Forty a year, please: the left end plate of the hood round a lathe's lower turret drive. Zero is the spindle line, u up the slope, w square off it, x along the spindles.

The hood's outer faces pass through u/w −932/−172, −932/−132, −898/37, −669/266, −380/266, −340/202, −385/115, −385/−88 and −400/−108. The plate's foot is at x = 200, w −172, and from there it leans 1.5° away from the turret.

The turret's neck passes through at u −655 to −450, w −76 to 153. Neck and hood move together. A 3 mm strip lies on the neck's top and downhill side and must land on the plate. A 15 mm coolant pipe passes at u −395, w 65.

At the foot the plate slides between a guard at x = 200 and a way cover whose edge is at x = 204 and top at w −153. The hood is lowered over the fitted turret, among chips and coolant.

Flat 2 mm stainless 304, laser-cut, suits a plate that lives in coolant and has to run in a 4 mm slot. The outline is the hood's outer line, so the weld runs along a flush edge.

The foot is straight, at w −172. That is 19 mm below the top of the way cover, so the plate laps the cover's edge as the slide moves. But with its foot at x = 200 the plate would have no clearance from the guard and scrape along it, while 1.5 mm is free on the cover's side. So I ask the hood's designer to weld it on 0.75 mm further from the turret, with its foot at x = 200.75, and to cut the hood's sheet back and lengthen the neck's strip by as much. That leaves 0.75 mm on each side, and 1 mm between the plate and the flange of the turret's index motor behind it. The plate's own shape stays the same.

Hood and neck do not move against each other, so the slot for the neck needs only 1 mm at the sides and the top: 207 mm wide, with its top at w 154. The 3 mm strip on the neck then still lands on 2 mm of plate. The slot is open at the foot, because the hood comes down over the turret. That leaves a hole under the neck, 207 mm wide and 96 mm high, through which chips and coolant get into the hood. I ask the turret's designer to close it with a 2 mm plate, 205 mm wide and 96 mm high, that leans as this one does: folded at its top and screwed under the neck in line with this one, so that the hood comes down past it with 1 mm at each side.

The coolant pipe gets an 18 mm hole centred at u −396, 1 mm downhill of the pipe's centre. On the uphill side the hood's own 2 mm sheet comes within 0.5 mm of the pipe; the hole stops level with the sheet's inner face and leaves 2 mm of plate to weld. The pipe's centre is only 10 mm from the plate's edge, so a 22 mm hole round it would break out there and take 9 mm out of the edge to be welded. The hole is closed, so the pipe's end must be led through it before the hood comes down, and must bend as the hood is lowered. A stiff pipe can't do that, and the union nut of a 15 mm pipe doesn't go through an 18 mm hole. So I ask the coolant line's designer to make its last 600 mm of 15 mm hose with a bare end, pushed onto a hose tail at the turret and clamped once the hood is down. The turret's port is at x = 180, so the tail may stand out of it by 18 mm at most, or the plate would catch on it on the way down.

The part in build123d (millimetres):

```python
"""Lower hood face. With its lower edge on w = 0."""

import math
from build123d import *

TURRET_U = 495
SHEET = 2
BLOCK_Z = (150, 245)
INDEX_MOTOR_Z = 295
TURRET_FOOT = 160
NECK_X, NECK_Y = (-TURRET_FOOT, 45), (-76, 153)
COOLANT_INLET = {-1: (31, -63, INDEX_MOTOR_Z), 1: (100, 65, BLOCK_Z[1])}
LOWER_HOOD_LEAN = 1.5
LOWER_HOOD = [(-932, -172), (-932, -132), (-898, 37), (-669, 266), (-380, 266), (-340, 202), (-385, 115), (-385, -88), (-400, -108), (-400, -149)]  # as (u, w); undercut on the uphill side
ORIGIN = Location()
CUT = Mode.SUBTRACT


def grown(span, by):
    return span[0] - by, span[1] + by


def block(x, y, z, mode=Mode.ADD, at=ORIGIN):
    """A box between the two values of each span."""
    with Locations(*[place * Pos(sum(x) / 2, sum(y) / 2, sum(z) / 2) for place in (at if isinstance(at, (list, tuple)) else [at])]):
        Box(abs(x[1] - x[0]), abs(y[1] - y[0]), abs(z[1] - z[0]), mode=mode)


def section_plane(axis, span):
    """The plane at the start of a span. Its coordinates are (y, z) across X, (x, z) across Y and (x, y) across Z."""
    return {"X": Plane.YZ.offset(min(span)), "Y": Plane.XZ.offset(-max(span)), "Z": Plane.XY.offset(min(span))}[axis]


def pull(sketch, axis, span, mode=Mode.ADD, at=ORIGIN):
    """Extrudes a sketch over a span of an axis."""
    plane = Plane(at * section_plane(axis, span).location)
    extrude(plane * sketch, abs(span[1] - span[0]), dir=plane.z_dir, mode=mode)


def rod(d, axis, span, centres=((0, 0),), mode=Mode.ADD, at=ORIGIN):
    with BuildSketch() as section:
        with Locations(*centres):
            Circle(d / 2)
    pull(section.sketch, axis, span, mode, at)


def outline(corners, radius=0):
    """A polygon with rounded corners; a corner's third value is its own radius."""
    with BuildSketch() as section:
        Polygon(*[c[:2] for c in corners], align=None)
        radii = [c[2] if len(c) > 2 else radius for c in corners]
        for r in sorted(set(radii) - {0}):
            fillet([section.vertices().sort_by_distance((*c[:2], 0))[0] for c, own in zip(corners, radii) if own == r], r)
    return section.sketch


def prism(corners, axis, span, mode=Mode.ADD, radius=0, at=ORIGIN):
    pull(outline(corners, radius), axis, span, mode, at)


def inset(line, by):
    """The parallel of an open line, to its right."""
    normals = [Vector(b[1] - a[1], a[0] - b[0]).normalized() for a, b in zip(line, line[1:])]
    shifts = [(m + n) * (by / (1 + m.dot(n))) for m, n in zip([normals[0], *normals], [*normals, normals[-1]])]
    return [(p[0] + s.X, p[1] + s.Y) for p, s in zip(line, shifts)]


def bent(line, by, radius):
    """That parallel with its corner radii, where those of the line are radius[0] at left turns and radius[1] at right turns."""
    left = [(b[0] - a[0]) * (c[1] - b[1]) > (b[1] - a[1]) * (c[0] - b[0]) for a, b, c in zip(line, line[1:], line[2:])]
    return [(*p, r) for p, r in zip(inset(line, by), [0, *[radius[0] + by if turn else radius[1] - by for turn in left], 0])]


def lower_hood_outline():
    return [*bent(LOWER_HOOD, 0, (SHEET, 2 * SHEET))[:-1], (LOWER_HOOD[-1][0], LOWER_HOOD[0][1])]


foot, stretch = LOWER_HOOD[0][1], 1 / math.cos(math.radians(LOWER_HOOD_LEAN))
with BuildPart() as face:
    prism([(u, (w - foot) * stretch, *radius) for u, w, *radius in lower_hood_outline()], "X", (0, SHEET))
    block((0, SHEET), [x - TURRET_U for x in grown(NECK_X, 1)], (0, (NECK_Y[1] + 1 - foot) * stretch), CUT)
    rod(18, "X", (0, SHEET), [(COOLANT_INLET[1][0] - TURRET_U - 1, COOLANT_INLET[1][1] - foot)], CUT)  # it stops level with the inner face of the hood's sheet

result = face.part
```
